This part ties the head of the mast's middle frame. Two lift rams push it up from below, and it carries the chain sheaves underneath.

From the rear edges of the frame's two rails and the truck's middle: each rail's rear flange spans 277 to 325 mm from the middle. The rams, 45 mm in diameter, stand 55 mm behind, 338 mm out, each held by one M16 bolt from above. The sheaves' lugs reach from 68 to 144 mm behind; the chains run 200 mm out. The inner frame's ties pass upwards within 263 mm of the middle and 20 mm behind the rails. Behind the rails the outer frame begins 375 mm out; its own rails' rear flanges, 327 to 375 mm out, end level with the middle frame's. The lift encoder's measuring wire hangs from the plate's underside, 131 mm behind the rails and 108 mm out on the near side (-y).

Each ram pushes with 23.4 kN and each sheave pulls down with 21.8 kN, 106 mm behind the rails. Gussets to the rails and an upright rib, 20 x 80 mm, from ram to ram will be welded on. 200 a year.

Ram and sheave forces nearly cancel, but they act 138 mm apart across the truck. Between the sheaves the plate sees 21.8 kN x 0.138 m = 3.0 kN·m. I make it 35 mm S355. Its main strip is 128 mm deep, from 67 to 195 mm behind the rails, so the lugs lie wholly under it. Alone it would work at 115 MPa; with the rib on top, about 48. A 20 mm plate alone would reach 350, just over its yield.

Two tongues run forward from the strip to the rails' rear flanges. Between them the plate is cut back, so the inner frame's ties pass with 14 mm at each side. The ends stop 369 mm out, 6 mm inside the outer frame, and the rear corners are cut off.

Two holes of 17.5 mm take the rams' bolts. They leave nothing to hold the measuring wire, so the underside has an M5 thread, 12 mm deep, at the wire's place, for an eye bolt from which the wire hangs straight down. The thread lies in the strip's stretched face. There the plate alone would work at 118 MPa, but with the rib at only 19; even three times that at the hole's edge, 58, is far below yield. The outline is profile-cut in one pass and the thread is drilled and tapped; then the plate is welded to rails, gussets and lugs.

The model, in FreeCAD:

```python
"""Head plate. The middle frame's top tie: the rams push on it, and the sheaves hang under it.

The rails' rear edges are at x = 705, and +x is behind them; y = 0 is the truck's middle, and the plate's underside is z = 3560."""

import math
import FreeCAD as App
import Part
from FreeCAD import Vector

SIDES = (-1, 1)
PITCH = {3: 0.5, 4: 0.7, 5: 0.8, 6: 1, 8: 1.25, 10: 1.5, 12: 1.75, 14: 1.5, 16: 2, 18: 1.5, 20: 1.5, 22: 1.5, 24: 3}
CLEAR = {3: 3.4, 4: 4.5, 5: 5.5, 6: 6.6, 8: 9, 10: 11, 12: 13.5, 16: 17.5}
MAST_X = 630
MAST_Y = 375
RAIL_D = 150
RAIL_W = 48
RAIL_GAP = 2
MAST_BACK = MAST_X + RAIL_D / 2
MIDDLE_Y = MAST_Y - (RAIL_W + RAIL_GAP)  # outer face of the middle stage
RAM_X = 760
RAM_Y = 338
HEAD_PLATE_Z, HEAD_PLATE_T, HEAD_PLATE_X = 3560, 35, (772, 900)
LIFT_ENCODER_AT = (836, -108)  # its measuring wire hangs from the plate


def tan(degrees):
    return math.tan(math.radians(degrees))


def mirrored(half):
    """The corners of an outline that is symmetric about its second axis."""
    return [*half, *[(-u, v) for u, v in reversed(half)]]


def hole(shape, d, start, depth, point=False):
    """Cuts a round hole upwards from start; a blind one ends in the drill's point."""
    shape = shape.cut(Part.makeCylinder(d / 2, depth, start))
    if point:
        shape = shape.cut(Part.makeCone(d / 2, 0, d / 2 / tan(59), start + Vector(0, 0, depth)))
    return shape


def blind_thread(shape, d, start, depth):
    shape = hole(shape, d, start, depth)
    return hole(shape, d - PITCH[d], start, depth + 3 * PITCH[d], point=True)


RAIL_Y = MIDDLE_Y - RAIL_W  # where the middle rails' flanges end

front, rear = HEAD_PLATE_X
edge = MAST_Y - 6
half = [(RAIL_Y, front), (RAIL_Y, MAST_BACK), (MIDDLE_Y, MAST_BACK), (MIDDLE_Y, MAST_BACK + 8), (edge, MAST_BACK + 20), (edge, rear - 70), (edge - 70, rear)]
points = [Vector(x, y, HEAD_PLATE_Z) for y, x in mirrored(half)]
plate = Part.Face(Part.makePolygon(points + points[:1])).extrude(Vector(0, 0, HEAD_PLATE_T))

# inner corners beside the rails
corners = [e for e in plate.Edges
           if abs(e.CenterOfMass.x - front) < 0.01 and abs(abs(e.CenterOfMass.y) - RAIL_Y) < 0.01]
plate = plate.makeFillet(10, corners)

for s in SIDES:
    plate = hole(plate, CLEAR[16], Vector(RAM_X, s * RAM_Y, HEAD_PLATE_Z), HEAD_PLATE_T)
plate = blind_thread(plate, 5, Vector(*LIFT_ENCODER_AT, HEAD_PLATE_Z), 12)  # for the measuring wire's eye bolt

result = plate
Part.show(result)
```
